A setter turns this screw with a 5 mm hex key to pressurise a hydraulic chuck, pushing a piston 3.5 mm against 5.5 kN (7 kN when hot) and then tightening to 10 Nm on a fixed stop. Depths run from the start of the body's M10 x 1 thread: full thread ends at 9.5 mm and the tap's lead at 12.5 mm, a 9 mm bore follows, and from 14.4 to 15.2 mm a cone of 30° a side narrows it to 8 mm; the piston's 4 mm pad stands at 12 mm released and 15.5 mm clamped. The screw's axis passes 11.5 mm beside the chuck's axis, the thread starts 17 mm out from the chuck's mid-plane, and when released at 20 °C the screw must stay within 26.5 mm of the chuck's axis. Coolant reaches it, and 2,000 are made a year.

The end of the screw has to stop on the cone exactly when the piston is home. Its dog point is 8.7 mm across, clear of the 9 mm bore, and is bevelled at 30° a side to a 7.7 mm face. That face reaches 15.5 mm deep as the bevel lands.

The dog is 6 mm long. The screw's full thread then ends 8.8 mm deep when clamped, short of the 9.5 mm where the body's full thread stops, so it can't jam before the cone seats.

At 16 mm long, the released screw stands 4 mm out of the thread. Its 0.7 mm end chamfer keeps the corner 26.3 mm from the chuck's axis; a sharp corner would lie at 26.7 mm.

It is turned and threaded from 42CrMo4, broached, hardened and blackened. The hexagon is 5 mm deep, over a 5.1 mm pilot hole, 6 mm deep, that leaves room for the broach's chips.

CAD program (build123d, mm):

```python
"""Clamping screw."""

from math import radians, tan
from build123d import *

EDGE = 0.5
THREAD_CHAMFER = 0.7
POINT_ANGLE = 31  # the slope that a 118 degree drill leaves
SCREW_D = 10
SCREW_HEX = 5.05
SCREW_L = 16
SOCKET_DEPTH = 5
PILOT_D = 5.1
PILOT_DEPTH = 6
DOG_D = 8.7
DOG_L = 6
LEAD_IN_ANGLE, DOG_FACE_D = 30, 7.7  # the cone that leads the seal into the cylinder is also the screw's stop
POINT = tan(radians(POINT_ANGLE))
LEAD_IN = 1 / tan(radians(LEAD_IN_ANGLE))


def section(points, plane=Plane.XZ):
    """The sketch inside points (u, v), or (u, v, radius) where the corner is round."""
    with BuildSketch(plane) as outline:
        Polygon(*[p[:2] for p in points], align=None)
        for u, v, radius in (p for p in points if len(p) == 3):
            fillet(outline.vertices().sort_by_distance((u, v, 0))[0], radius)
    return outline.sketch


def screw_profile():
    """From the dog point, whose cone lands on the cylinder's lead-in, to the socket end at z = 0."""
    neck = DOG_L - SCREW_L
    return [(DOG_FACE_D / 2, -SCREW_L), (DOG_D / 2, (DOG_D - DOG_FACE_D) / 2 * LEAD_IN - SCREW_L), (DOG_D / 2, neck),
            (SCREW_D / 2, neck + THREAD_CHAMFER), (SCREW_D / 2, -THREAD_CHAMFER), (SCREW_D / 2 - THREAD_CHAMFER, 0)]


r = PILOT_D / 2
pilot = [(r + EDGE, 0), (r, -EDGE), (r, -PILOT_DEPTH), (0, -PILOT_DEPTH - r * POINT), (0, -SCREW_L)]
with BuildPart() as screw:
    revolve(section(screw_profile() + pilot), Axis.Z)
    with BuildSketch():
        RegularPolygon(SCREW_HEX / 2, 6, major_radius=False)
    extrude(amount=-SOCKET_DEPTH, mode=Mode.SUBTRACT)

result = screw.part
```
